Upper half of a toy car's wheel pod with two geared motors, 400,000 a year. Datum: axle centre; x to the body, y to the wheels, z = 0 at the lower shell.

- Lower shell's screws, Ø2.3 tapping: 6 long at (-18.8, 0), 8 long at (12, ±22), (26, ±21); heads seated at z = -2.3, Ø5.1 sockets 1.1 deep above them for this shell's bosses.
- Motors along y: Ø20.1 x 25, 15.1 over flats fore and aft, axis x = -8.5, faces at y = ±29, Ø6.15 bosses; at the rear, Ø10 bosses reach in to |y| = 1.7 and Ø2 shaft ends to 0.4.
- Shafts along y: Ø3 at x = 0, |y| from 29.4; Ø2 at x = 10, |y| 29.3 to 45.3; wheel journals Ø8 at x = 0, |y| 43.3 to 50.7.
- Wheels: centred at |y| = 59.5, 350 N in a fall; skirts at least Ø38 inside, from |y| = 39.5.
- Elbow: bend at (34, 0, -3.6), axis rising 25° into the pod. Along it: soft sleeve up to 8.5, Ø23 journal, Ø26 flange at 13.3 to 14.8, fixed 18 mm square neck at 17.9 to 19.5.
- Trim on top: Ø5 screw post at x = 5, ending at z = 11.3; Ø2.5 peg at x = -10.

All the shafts lie in the plane z = 0, so this shell can carry the upper half of every bearing in plain ribs, and the gears are laid in before it closes. It is moulded in ABS with 1.5 mm walls, for falls and for tapping screws.

The roof over the motors is 12 mm high and leaves 10.5 mm inside for a can of 10 mm radius. Bulkheads at the motors' faces seat the bosses and the inner shaft ends.

Each end is a drum of 15 mm radius that reaches 5.5 mm into the wheel's skirt and helps to keep grit away. From it a nose carries the journal out to y = 50, so the wheel's load has a lever of only 9.5 mm. A gusset backs the nose.

Towards the body the shell ends square to the leaning elbow, with a 23.2 mm saddle. Ribs hold the neck's flange, braced against the screw bosses. A well and a hole on top take the trim, and outside ribs and a pad shape the back.

The model, in CadQuery:

```python
"""Upper pod shell."""

import math
import cadquery as cq

WALL, RIB, DRAFT, RIB_DRAFT, PLAY = 1.5, 1.2, 1.0, 0.6, 0.2
PILOT = 1.8
CLEAR = 2.5
BOSS = 5.0
SHORT_SCREW = 6
GRIP = 2.3
PIN_D = 2
HEX_FROM = 51
BEND = 25
ELBOW_LEG = 8.5
POD_REACH = 34
SADDLE_R = 11.6
FLANGE_R = 13
ELBOW_END = 17.7
POD_FLANGE = (13.3, 14.8)
NECK_KEY = 18
NECK_FLANGE = 1.6
KEY_RIB = 1.6
KEY_PLAY = 0.05
LEDGE = 2.3
AXLE_LIFT = ELBOW_LEG * math.sin(math.radians(BEND))
BOSS_TOP = 8
SPIGOT = 1
POD_NOSE, POD_HIGH, POD_NOSE_R, POD_HALF = 19, 12, 9, 38.5
POD_PLAN = [(29, 14.5), (23.5, 19.5), (20.8, 28), (20, POD_HALF)]
POD_BACK = [(0, 17.5), (14, 16.3), (27, 13.2), (40, 12.2)]
BAND_X, BAND_LONG, BAND_HIGH, BAND_HALF, BAND_EDGE = 12, 35.3, 16.4, 13.5, 2
POD_RING_R, POD_RING_L, POD_DRUM_R, POD_END = 15.5, 9, 15, 45
RIB_PROFILE, RIB_Y, RIB_W = [(-20.5, 0), (-20.4, 6.3), (-12.5, 13.8), (3, 13.8), (8, 12)], (21, 28, 35), 2.8
PAD_X, PAD_HALF, PAD_TOP, PAD_NOTCH = (20.5, 27), 10, 20, (3, 0.7, 17.8)
POD_BOSS = (26, 21)
INNER_BOSS, NOSE_BOSS, TRIM_SCREW_X, TRIM_PEG_X, TRIM_SEAT, PEG_D = (12, 22), -18.8, 5, -10, 11.3, 2.5
STRUT_ANGLE, STRUT_L = -73, 12.6
MODULE = 0.5
Z_MOTOR = 8
Z_FIRST = 26
Z_WHEEL = 30
Z_PINION = 10
RUN_PLAY = 0.1
SEAT_PLAY = 0.04
GEAR_PIN_L = 16
END_FLOAT = 0.2
MOTOR_D = 20.1
MOTOR_FLATS = 15.1
MOTOR_L = 25
MOTOR_BOSS = (6.15, 1.7)
MOTOR_CAP = (10, 2.3)
CAN_PLAY = 0.1
POD_MOTOR_Y = 29
AXLE_D = 3
AXLE_FROM = 29.4
AXLE_SEAT = 31.2
GEAR_PIN_Y = 29.3
OUTPUT_JOURNAL = 8
CRADLE_AT = -21


def centres(z1, z2, module=MODULE):
    return module * (z1 + z2) / 2


POD_MOTOR_X, SECOND_X = -centres(Z_MOTOR, Z_FIRST), centres(Z_PINION, Z_WHEEL)


def sin(a):
    return math.sin(math.radians(a))


def cos(a):
    return math.cos(math.radians(a))


def tan(a):
    return math.tan(math.radians(a))


def post(x, y, d, root, tip, draft=DRAFT):
    """A round boss or core pin: d across at its tip, and wider toward its root."""
    high = abs(tip - root)
    cone = cq.Solid.makeCone(d / 2 + high * tan(draft), d / 2, high, cq.Vector(x, y, root), cq.Vector(0, 0, tip - root))
    return cq.Workplane(obj=cone)


def block(xs, ys, root, tip, draft=RIB_DRAFT):
    """A rib or pocket: xs by ys at its tip, and wider toward its root."""
    high = abs(tip - root)
    lean = high * tan(draft)
    long, wide = [abs(b - a) + 2 * lean for a, b in (xs, ys)]
    base = cq.Plane((sum(xs) / 2, sum(ys) / 2, root), (1, 0, 0), (0, root - tip, 0))
    return cq.Workplane(base).wedge(
        long, high, wide, lean, lean, long - lean, wide - lean, centered=(True, False, True)
    )


def rod(start, end, d):
    """A plain cylinder between two points."""
    way = cq.Vector(*end) - cq.Vector(*start)
    return cq.Workplane(obj=cq.Solid.makeCylinder(d / 2, way.Length, cq.Vector(*start), way))


def ahead(plane, reach=100):
    """All that lies on the side of a plane to which its normal points."""
    return cq.Workplane(plane).rect(2 * reach, 2 * reach).extrude(reach)


def together(first, *others):
    """Several shapes as one."""
    for other in others:
        first = first.union(other)
    return first


def both_sides(*shapes):
    half = together(*shapes)
    return half.union(half.mirror("XZ"))


def pilot(x, y, mouth, bottom):
    """The cored hole in which a screw forms its thread: PILOT across where the screw grips."""
    return post(x, y, PILOT - 2 * (abs(bottom - mouth) - 3) * tan(RIB_DRAFT), mouth, bottom, RIB_DRAFT)


def spigot(x, y, depth=SPIGOT):
    """The end of a boss, which locates in the other shell."""
    return post(x, y, BOSS - 0.1, 0, -depth)


def neck_plane(depth):
    """In a pod: square to the swivel axis, depth from the bend; its normal points into the pod."""
    origin = (POD_REACH - depth * cos(BEND), 0, depth * sin(BEND) - AXLE_LIFT)
    return cq.Plane(origin, (0, 1, 0), (-cos(BEND), 0, sin(BEND)))


def ledge_plane(height):
    """In a pod: level with the swivel axis, height above it."""
    origin = (POD_REACH + height * sin(BEND), 0, height * cos(BEND) - AXLE_LIFT)
    return cq.Plane(origin, (0, 1, 0), (sin(BEND), 0, cos(BEND)))


def along_neck(r, start, end):
    return cq.Workplane(neck_plane(start)).circle(r).extrude(end - start)


def band(inset):
    """The bulge down the pod's middle."""
    def rim(y, drop):
        long, high = BAND_LONG - inset - drop, BAND_HIGH + 1 - inset - drop
        arch = cq.Edge.makeEllipse(
            long,
            high,
            pnt=cq.Vector(BAND_X, y, -1),
            dir=cq.Vector(0, -1, 0),
            xdir=cq.Vector(1, 0, 0),
            angle1=0,
            angle2=180,
        )
        return cq.Wire.assembleEdges([arch, cq.Edge.makeLine(arch.endPoint(), arch.startPoint())])
    half = BAND_HALF - inset / 2
    rims = [rim(-half - BAND_EDGE, 5), rim(-half + BAND_EDGE, 0), rim(half - BAND_EDGE, 0), rim(half + BAND_EDGE, 5)]
    return cq.Workplane(obj=cq.Solid.makeLoft(rims, True))


def arm(inset):
    """From wheel to wheel: a round nose, and a back that rises toward the neck."""
    def rim(y, back):
        r, x = POD_NOSE_R - inset, POD_NOSE_R - POD_NOSE
        z = POD_HIGH - POD_NOSE_R
        spot = lambda a: (x - r * cos(a), z + r * sin(a))
        return (
            cq.Workplane("XZ", origin=(0, y, 0))
            .moveTo(x - r - z * tan(DRAFT) * 2, -1)
            .lineTo(*spot(1))
            .threePointArc(spot(45), spot(90))
            .lineTo(POD_REACH, back - inset)
            .lineTo(POD_REACH, -1)
            .close()
            .val()
        )
    rows = [(-y, back) for y, back in POD_BACK[:0:-1]] + POD_BACK
    return cq.Workplane(obj=cq.Solid.makeLoft([rim(y, back) for y, back in rows]))


def pod_plan(inset):
    def rim(z):
        e = inset + z * tan(DRAFT)
        (x0, y0), *flank = POD_PLAN
        curve = [(x0 - e - inset * 2, y0 - e * 0.7 + inset * 0.2), *[(x - e, y - e * k) for (x, y), k in zip(flank, (0.6, 0.2, 1))]]
        other = [(x, -y) for x, y in curve]
        return (
            cq.Workplane("XY", origin=(0, 0, z))
            .spline(curve)
            .lineTo(-POD_REACH, curve[-1][1])
            .lineTo(-POD_REACH, other[-1][1])
            .lineTo(*other[-1])
            .spline(other[::-1])
            .close()
            .val()
        )
    return cq.Workplane(obj=cq.Solid.makeLoft([rim(0), rim(PAD_TOP + 2)], True))


def pod_drum(inset):
    """The gear case that reaches into the wheel's skirt."""
    start, end = POD_HALF - 4 + inset, POD_END - inset - 0.1 * bool(inset)
    drum = rod((0, start - 2, -0.3), (0, end + 2, -0.3), 2 * (POD_DRUM_R - inset))
    lean = POD_DRUM_R * tan(RIB_DRAFT)
    return drum.intersect(block((-POD_NOSE, POD_NOSE), (start + lean, end - lean * (not inset)), 0, POD_DRUM_R))


def pod_skin(inset=0.0):
    skin = arm(inset).union(band(inset)).intersect(pod_plan(inset)).union(both_sides(pod_drum(inset)))
    if not inset:
        ring = along_neck(POD_RING_R, ELBOW_LEG - 1, ELBOW_LEG + POD_RING_L).intersect(ahead(cq.Plane.XY()))
        skin = skin.union(ring).intersect(ahead(neck_plane(ELBOW_LEG + 0.3)))
    return skin


def pod_ribs():
    profile = [*RIB_PROFILE, (RIB_PROFILE[-1][0], RIB_PROFILE[0][1])]
    return both_sides(*[
        cq.Workplane("XZ", origin=(0, y, 0))
        .polyline(profile)
        .close()
        .extrude(RIB_W, both=True)
        .intersect(block((-POD_REACH, POD_REACH), (y - RIB_W / 2, y + RIB_W / 2), 0, PAD_TOP))
        for y in RIB_Y
    ])


def pod_screws():
    return [(NOSE_BOSS, 0), *[(x, way * y) for x, y in (POD_BOSS, INNER_BOSS) for way in (1, -1)]]


def pad_room(inset):
    return block((PAD_X[0] + inset, PAD_X[1] - inset), (inset - PAD_HALF, PAD_HALF - inset), POD_HIGH - 1, PAD_TOP - 0.5 - inset)


def pod_fittings():
    """Bulkheads with seats and end stops for the pins, motor cradles, screw bosses and the neck's key inside a pod shell"""
    far, face, flat = PAD_TOP, POD_MOTOR_Y + 0.15, (MOTOR_FLATS + CAN_PLAY) / 2
    key = NECK_KEY / 2 + KEY_PLAY
    bulkheads = both_sides(
        block((-POD_REACH, POD_REACH), (face, face + RIB), far, 0),
        block((SECOND_X - 2.2, SECOND_X + 2.2), (face - 1.2, face + 1), far, 0),
        block((-0.6, 2.2), (face - 1, face + 1), far, 0),
        block((-AXLE_D, AXLE_D), (face + 0.5, AXLE_SEAT - 0.05), far, 0),
        post(*INNER_BOSS, BOSS, far, 0, RIB_DRAFT),
    )
    cradle = block((-POD_REACH, POD_MOTOR_X + flat + 1.1), (POD_MOTOR_Y + CRADLE_AT, POD_MOTOR_Y + CRADLE_AT + RIB), far, 0)
    opening = block((POD_MOTOR_X - flat, POD_MOTOR_X + flat), (1, POD_MOTOR_Y), -1, MOTOR_D / 2 + 0.1).intersect(
        rod((POD_MOTOR_X, 0, 0), (POD_MOTOR_X, POD_MOTOR_Y, 0), MOTOR_D + CAN_PLAY)
    )
    back = POD_MOTOR_Y - MOTOR_L - MOTOR_CAP[1] - 0.1  # the motors' rear bosses stop on a cross rib, which ends short of their shafts
    seat = block((POD_FLANGE[0], PAD_X[0] + 2), (NECK_KEY / 2 - LEDGE, key + KEY_RIB), far, 3).intersect(
        ahead(neck_plane(ELBOW_END + 0.15))
    )
    room = (
        block((0, POD_REACH), (-key, key), 0, POD_DRUM_R - 2)
        .cut(ahead(neck_plane(ELBOW_END + PLAY + NECK_FLANGE + 0.1)))
        .cut(ahead(ledge_plane(key)))
    )
    # braces the key against the screw boss
    strut = (
        block((0, STRUT_L), (-RIB / 2, RIB / 2), far, 3.2)
        .rotate((0, 0, 0), (0, 0, 1), STRUT_ANGLE)
        .translate((*INNER_BOSS, 0))
    )
    fittings = together(
        bulkheads,
        both_sides(cradle.cut(opening)),
        post(NOSE_BOSS, 0, BOSS, far, 0, RIB_DRAFT),
        block((-POD_REACH, NOSE_BOSS), (-1.6, 1.6), far, 0),
        block((NOSE_BOSS, POD_MOTOR_X), (-0.7, 0.7), far, 2.5),
        block((POD_MOTOR_X - RIB / 2, POD_MOTOR_X + RIB / 2), (-back, back), far, 2),
        post(TRIM_SCREW_X, 0, BOSS + 2 * RIB + PLAY, far, TRIM_SEAT - RIB),
        both_sides(seat.cut(room), strut),
    )
    return fittings.intersect(pod_skin(WALL / 2).union(pad_room(WALL / 2)))


def pod_saddles():
    """Split bearings on the parting: motor boss, axle, second pin and output journal"""
    face = POD_MOTOR_Y
    return both_sides(
        rod((POD_MOTOR_X, face - 1, 0), (POD_MOTOR_X, face + 2, 0), MOTOR_BOSS[0] + SEAT_PLAY),
        rod((0, AXLE_FROM - 0.1, 0), (0, AXLE_SEAT + 1, 0), AXLE_D + RUN_PLAY),
        rod((SECOND_X, GEAR_PIN_Y - 0.1, 0), (SECOND_X, GEAR_PIN_Y + GEAR_PIN_L + END_FLOAT, 0), PIN_D + SEAT_PLAY),
        rod((0, POD_END - 3, 0), (0, HEX_FROM, 0), OUTPUT_JOURNAL + 0.25),
    )


def flange_room():
    """Under the upper shell's neck: what the elbow's flange sweeps as the shell comes down"""
    r, face = FLANGE_R + 0.3, neck_plane(POD_FLANGE[0] - PLAY).origin

    def oval(z, e):
        return cq.Wire.assembleEdges([
            cq.Edge.makeEllipse(
                r + e, r * sin(BEND) + e, pnt=cq.Vector(face.x, 0, z), dir=cq.Vector(0, 0, 1), xdir=cq.Vector(0, 1, 0)
            )
        ])
    sweep = cq.Workplane(obj=cq.Solid.makeLoft([oval(-1, 0.25), oval(PAD_TOP, 0.05)], True))
    return sweep.intersect(along_neck(r, 0, POD_FLANGE[1] + 0.4))


def pod_shell():
    nose = HEX_FROM - 1
    journals = [
        rod((x, POD_END - 1, -0.1), (x, end + 1, -0.1), d).intersect(block((-POD_NOSE, POD_NOSE), (0, end), 0, d / 2))
        for x, d, end in ((0, OUTPUT_JOURNAL + 3.4, nose), (SECOND_X, BOSS, POD_END + 2))
    ]
    # carries the wheel's bearing
    gusset = block((-RIB / 2, RIB / 2), (POD_END - 1, nose - 0.5), 2, POD_DRUM_R - 1).cut(
        ahead(cq.Plane((0, POD_END, POD_DRUM_R - 2), (1, 0, 0), (0, 3, 2)))
    )
    x, y = POD_BOSS
    wide, deep, floor = PAD_NOTCH
    middle = sum(PAD_X) / 2
    notch = block((middle - wide / 2, middle + wide / 2), (PAD_HALF - deep, PAD_HALF + 1), PAD_TOP + 1, floor, 3)
    return (
        pod_skin()
        .union(pod_ribs())
        .union(both_sides(*journals))
        .union(both_sides(gusset))
        .union(both_sides(post(x, y, BOSS, 0, BOSS_TOP), block((x - 5.5, x), (y - 2, y + 1), 0, BOSS_TOP - 1)))
        .union(block(PAD_X, (-PAD_HALF, PAD_HALF), POD_HIGH, PAD_TOP - 1, 3))
        .union(block((PAD_X[0] + 0.7, PAD_X[1] - 0.7), (0.9 - PAD_HALF, PAD_HALF - 0.9), POD_HIGH, PAD_TOP, 3))
        .cut(both_sides(notch))
        .cut(pod_skin(WALL))
        .cut(flange_room())
        .cut(block((PAD_X[0] + WALL, PAD_X[1] - WALL), (WALL - PAD_HALF, PAD_HALF - WALL), 1, PAD_TOP - 0.5 - WALL))
        .union(pod_fittings())
        .cut(pod_saddles())
        .cut(along_neck(SADDLE_R, 0, ELBOW_END))
    )


def trim_holes():
    """The well and the peg hole by which the trim is fixed"""
    return [
        post(TRIM_SCREW_X, 0, BOSS + PLAY, PAD_TOP, TRIM_SEAT),
        rod((TRIM_SCREW_X, 0, 0), (TRIM_SCREW_X, 0, PAD_TOP), CLEAR),
        post(TRIM_PEG_X, 0, PEG_D + 0.1, PAD_TOP, POD_HIGH - 2.5),
    ]


shell = together(pod_shell(), *[spigot(x, y) for x, y in pod_screws()])
depths = [SHORT_SCREW - GRIP + 0.8, *[BOSS_TOP - WALL] * 2, *[POD_HIGH - 1] * 2]
for (x, y), depth in zip(pod_screws(), depths):
    shell = shell.cut(pilot(x, y, -1.2, depth))
for hole in trim_holes():
    shell = shell.cut(hole)

result = shell
```
